Inside a robot's base, the harness plugs into sockets behind the rear panel. This part holds them. Datum: the base's centre line, u across as seen from behind, v up from the table; mm.
- Fixing: two standoffs for M3 screws at (±38.5, 91).
- Four snap-in motor sockets, body 16 × 12, and one user socket, body 20 × 8. They need a 2 mm panel and have rims 1.5 wider at each end of their length.
- The user socket lies straight behind its connector at (0, 97). The motor sockets belong behind the power connector at (−25, 65).
- Air fittings, 12 across, at (8, 73), (27, 78), (27, 52): their tubes run straight back and must stay free.
- It passes a window 90 wide; an earth boss fills one lower corner up to v 48.5.
- Plugs are pushed in by hand; 1,200 a year.

The sockets ask for a 2 mm panel with clean rectangular holes. I cut it from S235 sheet by laser and zinc it all over. It stays flat, with no bends.

The shape is an L. Its upper bar is 88 mm wide, from v 86 to 105. It reaches both standoffs, passes the window and holds the user socket at (0, 97). The leg hangs on the power connector's side, from u −44 to −1.5, and carries the four motor sockets. The other side is left open, so the three air tubes run straight back past it. The leg ends at v 52, above the earth boss.

The motor sockets stand in two rows, 20 mm apart across and 16 mm apart in height. That leaves 3.8 mm of steel between the holes and 1 mm between neighbouring rims. Each hole is 0.2 mm larger than its socket, so that it snaps in without force but doesn't rattle.

The model, in build123d:

```python
"""Socket plate."""

from typing import NamedTuple
from build123d import *

COARSE = {3: 0.5, 4: 0.7, 5: 0.8, 6: 1.0, 8: 1.25}
CLEAR = {3: 3.4, 4: 4.5, 5: 5.5, 6: 6.6, 8: 9}


class Holes(NamedTuple):
    """Holes of one size that enter a face. kind: plain, flat (counterbore), ream or tap (through), blind ream or blind tap."""
    face: Plane
    spots: list
    d: float
    depth: float
    kind: str = "plain"

    @property
    def drilled(self):
        return self.depth + {"blind tap": 3 * COARSE.get(self.d, 0), "blind ream": 1}.get(self.kind, 0)

    @property
    def core(self):
        """The size of the drill."""
        return round(self.d - COARSE[self.d], 2) if "tap" in self.kind else round(self.d - 0.2, 1) if "ream" in self.kind else self.d

    def seats(self, grip=0):
        """Where the screws' heads bear, with that much clamped under them."""
        return [self.face.location * Pos(x, y, grip) for x, y in self.spots]


def top(z):
    return Plane.XY.offset(z)


PLATE_T = 2
PLATE_FACE = top(PLATE_T)
BOARD_HOLES = Holes(PLATE_FACE, [(u, v) for v in (91, 196) for u in (-38.5, 38.5)], CLEAR[3], PLATE_T)
USER_SUB_AT = (0, 97)
MOTOR_SOCKET = ((16, 12), (13, 9))
USER_SOCKET = ((20, 8), (17, 5))
SOCKET_PLAY = 0.2
MOTOR_SOCKETS_AT = [(u, v) for v in (62, 78) for u in (-33, -13)]
SOCKET_PLATE_OUTLINE = [(-44, 52), (-1.5, 52), (-1.5, 86), (44, 86), (44, 105), (-44, 105)]


def discs(plane, spots, d):
    with BuildSketch(plane) as sketch:
        with Locations(*spots):
            Circle(d / 2)
    return sketch.sketch


def oblong(plane, at, w, h, r=0):
    with BuildSketch(plane) as sketch:
        with Locations(tuple(at)):
            RectangleRounded(w, h, r) if r else Rectangle(w, h)
    return sketch.sketch


def polygon(plane, corners, r=0):
    with BuildSketch(plane) as sketch:
        Polygon(*corners, align=None)
        if r:
            fillet(sketch.vertices(), r)
    return sketch.sketch


def drill(*sets):
    for holes in sets:
        extrude(discs(holes.face, holes.spots, holes.d), -holes.depth, mode=Mode.SUBTRACT)
        if "blind" in holes.kind:
            extrude(discs(holes.face, holes.spots, holes.core), -holes.drilled, mode=Mode.SUBTRACT)


with BuildPart() as plate:
    extrude(polygon(top(0), SOCKET_PLATE_OUTLINE, 3), PLATE_T)
    for at, (outside, _) in [(USER_SUB_AT, USER_SOCKET), *[(at, MOTOR_SOCKET) for at in MOTOR_SOCKETS_AT]]:
        extrude(oblong(top(0), at, *[size + SOCKET_PLAY for size in outside], 0.5), PLATE_T, mode=Mode.SUBTRACT)
    drill(BOARD_HOLES._replace(spots=BOARD_HOLES.spots[:2]))

result = plate.part
```
